Design the playing surface that is glued on a guitar's neck. Scale length is 628.65 mm, measured from the nut's front face, which is the datum; 22 frets are wanted.

The neck's top is flat, 43 mm wide at the datum and 56 mm at 462 mm, where the board must end. Two 3 mm pins stand 2 mm out of it, at 50 mm (11 mm to the bass side) and 400 mm (14 mm to the treble side). The nut stands against the front end, and its slots hold the strings 7.05 to 7.63 mm above the neck's top, on the same 305 mm arc as the bridge.

Fret wire is bought: crown 2.4 x 1.1 mm, barbed tang 1.6 mm deep for a 0.6 mm slot. Position marks are white discs, 6.3 x 1.5 mm, and side pegs, 2 x 3 mm.

Steel strings are pressed on it by sweaty fingers for years. The shop has no gang saw. Yearly need: 5,000.

Rosewood is hard, and needs only oil where fingers would wear a lacquer through. The board is 6.35 mm thick at the centre. With the 1.1 mm crown that makes 7.45 mm, which leaves the strings 0.1 to 0.25 mm above the frets' level at the nut.

Outline and 305 mm radius are routed. The slots are sawn with the board upright, one 0.6 mm blade stepping along it, each at 628.65 x (1 - 2^(-n/12)); fret 12 falls at 314.3 mm. They are 2 mm deep and follow the curve, so the 1.6 mm tang has 0.4 mm below it for glue everywhere, and at least 3 mm of wood remains under the slot.

Fret 22 lies at 452 mm, which leaves 9.5 mm of wood behind its slot to hold it. Ten face marks sit in 6.5 mm pockets, two of them at fret 12, with pegs in the bass edge. Those two lie 17.5 mm off the centre line, where the curve slopes: in a pocket 1.5 mm deep, a flat disc stands 0.2 mm proud at its outer edge and 0.17 mm low at its inner one. Their pockets are therefore 1.3 mm deep at the middle. That leaves the discs proud all over, by up to 0.4 mm, and they are sanded down to the curve before the frets go in. The pin holes go 2.5 mm up from the flat underside.

CAD program (FreeCAD, mm):

```python
"""Fingerboard."""

from math import sqrt

import FreeCAD as App
import Part
from FreeCAD import Vector

SIDES = (-1, 1)
PLAY = 0.05  # round the side pegs, on the radius
SCALE = 628.65
NUT_W, END_W, BOARD_L, BOARD_T, BOARD_R = 43, 56, 462, 6.35, 305
GLUE_GAP = 0.1
FRETS = range(1, 23)
FRET_SLOT = 0.6
FRET_SLOT_DEPTH = 2
DOT_FRETS, DOT_D, DOT_T, DOT_PAIR = (3, 5, 7, 9, 12, 15, 17, 19, 21), 6.3, 1.5, 17.5
DOT_PAIR_DEPTH = 1.3  # at the pocket's middle; the pair's discs stand proud and are sanded to the curve
SIDE_DOT_D, SIDE_DOT_L, SIDE_DOT_Z, SIDE_DOT_PAIR = 2, 3, 2.6, 3
PIN_HOLE = 2.95
PIN_UP = 2
PINS = [(-11, -50), (14, -400)]


def sag(x):
    """How far the fingerboard's curve falls at x."""
    return BOARD_R - sqrt(BOARD_R**2 - x**2)


def fret_y(n):
    return -SCALE * (1 - 2 ** (-n / 12))


def half_width(y):
    return (NUT_W - (END_W - NUT_W) * y / BOARD_L) / 2


DOT_ROWS = [(n, (fret_y(n - 1) + fret_y(n)) / 2, s) for n in DOT_FRETS for s in (SIDES if n == 12 else (0,))]
DOTS = [(s * DOT_PAIR, y, BOARD_T - sag(s * DOT_PAIR) - (DOT_PAIR_DEPTH if s else DOT_T)) for n, y, s in DOT_ROWS]
SIDE_DOTS = [(SIDE_DOT_L - half_width(y), y + s * SIDE_DOT_PAIR, SIDE_DOT_Z) for n, y, s in DOT_ROWS]
BOARD_AXIS_Z = BOARD_T - BOARD_R


def at_points(shape, points):
    """Copies of a shape, one at each point."""
    return [shape.translated(Vector(*p)) for p in points]


def y_cylinder(radius, length):
    """A cylinder along the y axis, centred on the origin."""
    cylinder = Part.makeCylinder(radius, length, Vector(0, 0, -length / 2))
    return cylinder.rotated(Vector(0, 0, 0), Vector(1, 0, 0), 90)


curve = y_cylinder(BOARD_R, 2 * SCALE).translated(Vector(0, 0, BOARD_AXIS_Z))

# A ring about the axis of the fingerboard's curve
fret_slot = y_cylinder(BOARD_R + FRET_SLOT_DEPTH, FRET_SLOT).cut(
    y_cylinder(BOARD_R - FRET_SLOT_DEPTH, FRET_SLOT)
)
dot = Part.makeCylinder(DOT_D / 2 + GLUE_GAP, BOARD_T)
side_dot = Part.makeCylinder(
    SIDE_DOT_D / 2 + PLAY, 2 * SIDE_DOT_L, Vector(0, 0, 0), Vector(-1, 0, 0)
)
pin_hole = Part.makeCylinder(PIN_HOLE / 2, PIN_UP + 0.5)

outline = Part.makePolygon([
    Vector(-NUT_W / 2, 0, 0),
    Vector(-END_W / 2, -BOARD_L, 0),
    Vector(END_W / 2, -BOARD_L, 0),
    Vector(NUT_W / 2, 0, 0),
    Vector(-NUT_W / 2, 0, 0),
])
board = Part.Face(outline).extrude(Vector(0, 0, BOARD_T + 1)).common(curve)
board = board.cut(at_points(fret_slot, [(0, fret_y(n), BOARD_AXIS_Z) for n in FRETS]))
board = board.cut(at_points(dot, DOTS))
board = board.cut(at_points(side_dot, SIDE_DOTS))
board = board.cut(at_points(pin_hole, PINS))

result = board.removeSplitter()
Part.show(result)
```
